At the root of each fork leg of a pallet truck, the outer rail meets an upright bulkhead, and this piece braces that corner. The rail is 8 mm thick with its top edge 83 mm above the floor; the bulkhead's front face is 12.5 mm ahead of the fork heel and reaches a height of 244 mm. On a twisted floor, when the castor under this side of the head hangs free, the rail brings up to 0.6 kN m of bending into the corner. A sheet cover passes over the corner at about 250 mm. Two go into each truck, so 600 a year.

The rail bends the corner with up to 600 N m. A flat web in the rail's own plane is the stiffest way to take that, and it costs one laser cut in S355.

It is 8 mm thick like the rail, so it stands flush on the rail's edge. It runs 137.5 mm along the rail and 152 mm up the bulkhead, ending at 235 mm, below the bulkhead's top and the cover. Where it meets the bulkhead the stress is only 600,000/30,800 mm³ = 19 MPa, so stiffness and weld length set its size, not strength.

The sloping edge leaves out the corner that would carry little. At the front it ends in a 15 mm high edge, not a thin point that would burn away in welding. The top keeps a 40 mm flat.

The part in FreeCAD (millimetres):

```python
"""Root gusset."""

import FreeCAD as App
import Part
from FreeCAD import Vector

COVER_T = 1.5
RAIL_T = 8
PLATE_T = 10
RAIL_TOP = 83
COVER_SHIM = 1  # the cover drops over the frame with this play; a washer at each rear screw takes it up
BULKHEAD_REAR = -COVER_T - COVER_SHIM
BULKHEAD_Y = BULKHEAD_REAR - PLATE_T
GUSSET_FRONT, GUSSET_TOP, GUSSET_FLAT = -150, 235, 40

x = -RAIL_T / 2
profile = Part.makePolygon([
    Vector(x, GUSSET_FRONT, RAIL_TOP),
    Vector(x, BULKHEAD_Y, RAIL_TOP),
    Vector(x, BULKHEAD_Y, GUSSET_TOP),
    Vector(x, BULKHEAD_Y - GUSSET_FLAT, GUSSET_TOP),
    Vector(x, GUSSET_FRONT, RAIL_TOP + 15),
    Vector(x, GUSSET_FRONT, RAIL_TOP),
])
gusset = Part.Face(profile).extrude(Vector(RAIL_T, 0, 0))

result = gusset
Part.show(result)
```
